Wire wound round the teeth of a motor's stator must not touch the sharp ends of the steel core. Insulation covers each end of the core and guides the turns. Datum: the core's end face and the shaft axis.

- Twelve teeth, 10 wide, from radius 39.2 to 53.4; the slot corners behind each tooth lie at 53.4 along it and 8.5 to either side.
- Slot liners, 0.5 thick, stand 3 out of the slots.
- Coils of 1.5 mm wire lie between 39.9 and 52.7 along each tooth and must not slip off either way.
- The rotor turns inside radius 37.
- Room: 118 across and 10 high at the rim.
- It takes the winding tension, then a varnish dip, and must be flame retardant.
- 40,000 core ends a year.

Twelve separate caps would each have to be placed before winding, so one moulded ring covers all teeth. PBT-GF30 V0 is stiff enough for the wire's pull and meets the flame requirement.

On each tooth lies a bridge 10 wide and 4 high. Its edges are rounded to 1 mm, so the wire bends without a sharp corner. The bridge is hollow beneath, with 1.6 mm walls, to avoid a thick lump that would sink.

A 1.2 mm cheek, 9 high, holds the turns at the inner end. It starts at radius 38.7, clear of the rotor. The ring behind the slots is the outer cheek, 112 across and also 9 high. Its inside follows the slot corners, and its wall is 1.6 to 2.6 mm.

The gaps between bridges stay open for the liners. The tool parts at the face on the core, with 1° of draft on ring and cheeks.

CAD program (build123d, mm):

```python
"""Tooth insulator. A ring behind the slots, with a hollow bridge and a cheek on the end of each tooth; the liners stand up between the bridges."""

from math import cos, radians, sin, tan
from build123d import *

DRAFT, CORE_DRAFT = 1.0, 2.0  # degrees
TEETH = 12
TOOTH_W = 10
TOOTH_TO = 53.4
SLOT_BACK = 8.5
BRIDGE_H, BRIDGE_R, BRIDGE_WALL = 4, 1, 1.6
CHEEK_T, CHEEK_H, INSULATOR_D = 1.2, 9, 112
COIL_FROM = 39.9


def lean(height, angle=DRAFT):
    return height * tan(radians(angle))


def polar(radius, angle):
    return radius * cos(radians(angle)), radius * sin(radians(angle))


def turn(point, angle):
    x, y = polar(1, angle)
    return point[0] * x - point[1] * y, point[0] * y + point[1] * x


def discs(places, d, z):
    with BuildSketch(Plane.XY.offset(z)) as spots:
        with Locations(*places):
            Circle(d / 2)
    return spots.sketch


def bridge_hollow():
    with BuildPart() as hollow:
        with BuildSketch():
            with Locations(((COIL_FROM + TOOTH_TO) / 2, 0)):
                RectangleRounded(TOOTH_TO - COIL_FROM - 1, TOOTH_W - 2 * BRIDGE_WALL, BRIDGE_R)
        extrude(amount=BRIDGE_H - BRIDGE_WALL, taper=CORE_DRAFT)
    return hollow.part


backs = [turn((TOOTH_TO, side * SLOT_BACK), 360 / TEETH * k) for k in range(TEETH) for side in (-1, 1)]
inner, outer, hollow = COIL_FROM - CHEEK_T / 2, TOOTH_TO + CHEEK_T / 2, bridge_hollow()
with BuildPart(mode=Mode.PRIVATE) as arm:
    with BuildSketch(Plane.YZ.offset(inner)) as bridge:
        Rectangle(TOOTH_W, BRIDGE_H, align=(Align.CENTER, Align.MIN))
        fillet(bridge.vertices().group_by(Axis.Y)[-1], BRIDGE_R)
    extrude(amount=outer - inner)
    with BuildSketch():
        with Locations((inner, 0)):
            Rectangle(CHEEK_T, TOOTH_W)
    extrude(amount=CHEEK_H, taper=DRAFT)
    add(hollow, mode=Mode.SUBTRACT)
with BuildPart() as ring:
    extrude(discs([(0, 0)], INSULATOR_D, 0), CHEEK_H, taper=DRAFT)
    with BuildSketch(Plane.XY.offset(CHEEK_H)):
        Polygon(*backs, align=None)
        offset(amount=lean(CHEEK_H), kind=Kind.INTERSECTION)
    extrude(amount=-CHEEK_H, taper=DRAFT, mode=Mode.SUBTRACT)
    with PolarLocations(0, TEETH):
        add(arm.part)

result = ring.part
```
